Two joints of a heavy robot arm end their travel against iron lugs. We want a soft block that meets the lug first, at each end of both joints: four a robot, 6,000 a year.

The block sits on a flat seat, in a half-round pocket of 22 mm radius and 30 mm depth. An M6 screw stands on the pocket's centre, square to the seat; that is your datum. The lug comes from the open side, with a flat face. It should first touch 15 mm ahead of the screw.

The screw clamps a bought steel sleeve, Ø9 and 6 mm long, with a collar Ø14 x 1 on top. At the drive's peak the lug pushes with up to 69 kN. The pocket's iron edges, level with the screw, are there to take that. Expect oil, coolant and 5 to 50 °C.

No rubber block this size carries 69 kN; over 44 x 30 mm that would be 52 MPa. So it only softens the touch, and the iron behind it must take the rest. NBR is chosen for the oil, and pressed in a simple mould.

The back is a half round of 22 mm radius that fills the pocket, so a light push goes into iron. But a full push would never reach edges that are level with the screw: the lug would land first on the screw's head and the sleeve's collar, which stand 5 and 7 mm ahead of them, and an M6 screw shears at 15 kN at most. So we ask the designer of the lower arm, which holds the pockets, to bring the iron edges forward to 10 mm ahead of the screw, with straight pocket sides 44 mm apart and 7 mm of flat, milled iron beside each. The lug then stops 3 mm short of the collar, and 5 mm of rubber still stands out to soften the touch. Lugs whose flat faces reach only 15 mm to one side of the screw and 24 mm to the other would miss one edge and catch 2 mm of the other, which 69 kN would crush. So we ask the designers of the frame and the arm housing for lugs with milled faces, flat to 29 mm on both sides and ending at 32 mm. To land flat, each face must lie in a plane 10 mm ahead of the joint's axis, as the edges do. To leave the wider lugs room, the cuts that face the reducers' seats may run only 2 mm past the reducers' flanges. The lugs cover 19 mm of the edges' height, so the iron bears 69,000 / (2 x 7 x 19) = 259 MPa; ductile iron takes about 600 MPa under a flat face before it dents. A full squeeze needs a test even then. Pockets and lugs are still drawn the old way, and there a full push ends on the screw, so the block must not be made before both are changed. The model below holds only the block, whose straight flanks fit the longer pocket. The front is 44 mm wide, flat over the middle 32 mm between corners of 6 mm radius, and lies 15 mm ahead of the screw at the foot. The block is 30 mm high, level with the pocket. Its sides have 1.5° of draft to leave the mould, and the top edge is rounded by 3 mm.

The screw's head lies deep in a well. The rubber under the collar is 6.8 mm thick and the sleeve 6 mm long, so tightening squeezes it by 0.8 mm and no more.

The part in FreeCAD (millimetres):

```python
"""Damper."""

import math
import FreeCAD as App
import Part
from FreeCAD import Vector


DAMPER = (15, 44, 30)
COLLAR_SLEEVE = (9, 6, 14, 1)  # sleeve and its length, collar and its thickness: it takes the screw's force off the rubber


def outline(ahead, r, corner, inset=0, level=0):
    """A half round with a straight front and rounded front corners, with its sides moved in by `inset`."""
    u, v = ahead - corner, r - corner  # centre of a front corner
    ahead, r, corner = ahead - inset, r - inset, corner - inset
    k = corner * math.sqrt(0.5)
    q = r * math.sqrt(0.5)

    def point(x, y):
        return Vector(x, y, level)

    return Part.Wire([
        Part.LineSegment(point(ahead, -v), point(ahead, v)).toShape(),
        Part.Arc(point(ahead, v), point(u + k, v + k), point(u, r)).toShape(),
        Part.LineSegment(point(u, r), point(0, r)).toShape(),
        Part.Arc(point(0, r), point(-q, q), point(-r, 0)).toShape(),
        Part.Arc(point(-r, 0), point(-q, -q), point(0, -r)).toShape(),
        Part.LineSegment(point(0, -r), point(u, -r)).toShape(),
        Part.Arc(point(u, -r), point(u + k, -v - k), point(ahead, -v)).toShape(),
    ])


def rubber_block(ahead, r, corner, height):
    """Its screw's head lies sunk, on a collar that squeezes the seat."""
    sleeve, seat, collar, thickness = COLLAR_SLEEVE
    floor = seat + 0.8 * thickness
    inset = height * math.tan(math.radians(1.5))
    block = Part.makeLoft([outline(ahead, r, corner), outline(ahead, r, corner, inset, height)], True, True)
    block = block.makeFillet(3, [e for e in block.Edges if e.CenterOfMass.z > height - 0.01])
    recess = Part.makeCone(collar / 2 + 0.5, collar / 2 + 1, height + 1 - floor, Vector(0, 0, floor))
    bore = Part.makeCylinder(sleeve / 2, height + 2, Vector(0, 0, -1))
    return block.cut(recess).cut(bore)


ahead, r = DAMPER[0], DAMPER[1] / 2

result = rubber_block(ahead, r, 6, DAMPER[2])
Part.show(result)
```
